- Houses the electronics of a floor-cleaning robot, dry, on its steel chassis. Hoses run overhead, so drips are likely.
- Datum: the chassis' top face, in the middle of the box; x across the robot, y forward.
- Wheel driver: 104 x 118 x 32 mm at x = 100. Four M4 screws at x = 55 and 145, y = ±52 go into the chassis, which must take its heat.
- Circuit board: 190 x 116 mm, about 20 mm tall, fixed at x = -156, -66 and 24, y = ±53.
- Two more M4 threads in the chassis at x = -120 and -20, y = 0.
- 27 cables come from the rear, 11 from the front, through bought entry plates. Each needs an opening of 224 x 30 mm, centred 48 mm up.
- A removable cover carries a 1.5 kg computer.
- Room: x ±180; y from -91 to 96, but only to 88 between x = -125 and -99, where a hose goes down through the chassis.
- 500 a year.

Everything inside bolts to a flat floor, so the box is one tray of 2 mm sheet, laser-cut and bent. At 500 a year it needs no tool of its own. Galvanised sheet also saves painting.

Inside it is 336 x 136 mm, which takes board and driver side by side. The entry openings set the height: they end 63 mm up, and the plates' rims need 5 mm more, so the walls are 76 mm.

The driver's screws pass through the floor into the chassis. They press driver, floor and chassis together, and the heat has 2 mm of steel and two joints to cross. In a dry joint, 0.05 mm of air resists as much as nearly 100 mm of steel, so both joints get heat-conducting paste.

The long walls end in lips turned 16 mm outward. These give the cover's gasket a flat seat, and hold four clinch nuts outside the sealed room. M4 clinch nuts need about 7 mm from the middle of the hole to the lip's edge, or the edge bulges. So the holes lie at y = ±79, which leaves just that; at y = ±80 it would be 6 mm. The designers of cover and gasket are asked to put their holes at y = ±79 too. Six holes in the floor take clinched standoffs for the board.

The bent walls only meet at the corners, so each corner gets a bead of polyurethane. At the foot and at the top of each corner the bends leave a notch 6 mm wide and 6 mm high. The polyurethane must fill both, the upper one flush with the lip, or water gets in and the gasket has no seat there.

CAD program (build123d, mm):

```python
"""Control box."""

import math
from functools import cache
from build123d import *

SIDES = (-1, 1)
BOX_SIZE = (340, 140, 76)
BOX_T = 2
BOX_LIP = 16
BOARD_X = -66
BOARD_HOLES = [(x, y) for x in (-90, 0, 90) for y in (-53, 53)]
DRIVER_X, DRIVER_HOLES = 100, [(x, y) for x in (-45, 45) for y in (-52, 52)]
BOX_SCREWS = [(-120, 0), (-20, 0)]
LID_SCREWS = [(x, y * (BOX_SIZE[1] / 2 + 9)) for x in (-140, 140) for y in SIDES]  # 7 mm from the lip's edge, for the clinch nuts
BOX_SLOT = (224, 30)
SLOT_Z = 48
CLINCH_HOLE = 5.4


def corner_edges(points, radius=0):
    """The lines and arcs round corners (u, v) or (u, v, radius)."""
    corners, ends = [Vector(p[0], p[1]) for p in points], []
    for k, p in enumerate(points):
        c, r = corners[k], p[2] if len(p) > 2 else radius
        a, b = (corners[k - 1] - c).normalized(), (corners[(k + 1) % len(points)] - c).normalized()
        half = math.acos(max(a.dot(b), -1)) / 2
        ends.append((c + a * (r / math.tan(half)), c + (a + b).normalized() * (r / math.sin(half) - r), c + b * (r / math.tan(half))) if r else (c, c, c))
    edges = []
    for (a, mid, b), (after, _, _) in zip(ends, ends[1:] + ends[:1]):
        edges += [Edge.make_three_point_arc(a, mid, b)] if (a - b).length > 1e-6 else []
        edges += [Edge.make_line(b, after)] if (after - b).length > 1e-6 else []
    return edges


def outline(points, radius=0):
    face = Face(Wire(corner_edges(points, radius)))
    return face if face.normal_at().Z > 0 else -face


def oblong(w, h, r=0, at=(0, 0)):
    """A rectangle with round corners; r of half its height makes a slot."""
    return outline([(at[0] + i * w / 2, at[1] + j * h / 2) for i, j in ((-1, -1), (1, -1), (1, 1), (-1, 1))], r)


def rod(d, plane, a, b):
    return Solid.make_cylinder(d / 2, b - a, plane.offset(a))


XY, YZ, XZ = Plane.XY, Plane.YZ, Plane.XZ  # XZ looks to the rear: its normal is -y
CUT = Mode.SUBTRACT


def pad(face, plane, a, b, mode=Mode.ADD):
    """Extrudes a sketch from a to b along the normal of its plane, into the piece that is being built."""
    extrude(plane.offset(a) * face, b - a, dir=plane.z_dir, mode=mode)


def cut(face, plane, a=-2000, b=2000):
    pad(face, plane, a, b, CUT)


def holes(d, points, plane=XY, a=-2000, b=2000):
    add([rod(d, Plane(plane.from_local_coords(p), z_dir=plane.z_dir), a, b) for p in points], mode=CUT)


def shifted(points, x=0, y=0):
    return [(p[0] + x, p[1] + y) for p in points]


def beside(points, t):
    """A polyline moved to its left by t, and whether each corner turns left."""
    p = [Vector(q[0], q[1]) for q in points]
    n = [Vector(a.Y - b.Y, b.X - a.X).normalized() for a, b in zip(p, p[1:])]
    n = list(zip([n[0], *n], [*n, n[-1]]))
    return [tuple(q + (a + b) * (t / (1 + a.dot(b))))[:2] for q, (a, b) in zip(p, n)], [a.cross(b).Z > 0 for a, b in n]


def folded(points, t, r=None):
    """The section of a bent sheet that lies to the left of a polyline; r is its inside radius."""
    r = r or t
    other, left = beside(points, t)
    radii = [(r + t, r) if turn else (r, r + t) for turn in left]
    radii[0] = radii[-1] = (0, 0)
    return outline([*((*p, q[0]) for p, q in zip(points, radii)), *((*p, q[1]) for p, q in zip(other[::-1], radii[::-1]))])


def channel(width, start, end, t, r=None):
    """The section of a U whose web's outer face lies at start, and whose legs reach to end."""
    points = [(-width / 2, end), (-width / 2, start), (width / 2, start), (width / 2, end)]
    return folded(points if end > start else points[::-1], t, r)


def sheet_box(length, width, heights, t, lip=0):
    """A tray with walls of the given heights at -y, at +y and at both ends; lip turns the first two outward."""
    y, x = width / 2, length / 2
    points = [(-y, heights[0]), (-y, 0), (y, 0), (y, heights[1])]
    if lip:
        points = [(-y - lip, heights[0] - t), (-y, heights[0] - t), (-y, 0), (y, 0), (y, heights[1] - t), (y + lip, heights[1] - t)]
    pad(folded(points, t), YZ, -x + 3 * t, x - 3 * t)
    pad(channel(length, 0, heights[2], t), XZ, -y + 3 * t, y - 3 * t)


@cache
def make_control_box():
    """Its walls meet at the corners, which are sealed with a bead of polyurethane; the driver's heat goes through its floor into the chassis."""
    (length, width, height), t = BOX_SIZE, BOX_T
    with BuildPart() as p:
        sheet_box(length, width, (height,) * 3, t, BOX_LIP)
        for side in SIDES:
            pad(oblong(length, t, at=(0, side * (width - t) / 2)), XY, 3 * t, height - 3 * t)
            pad(oblong(t, width - 2 * t - 1.6, at=(side * (length - t) / 2, 0)), XY, 3 * t, height)
        holes(4.5, [*shifted(DRIVER_HOLES, DRIVER_X), *BOX_SCREWS], b=3)
        holes(4.2, shifted(BOARD_HOLES, BOARD_X), b=3)
        holes(CLINCH_HOLE, LID_SCREWS)
        cut(oblong(*BOX_SLOT, 6, (0, SLOT_Z)), XZ)
    return p.part


result = make_control_box()
```
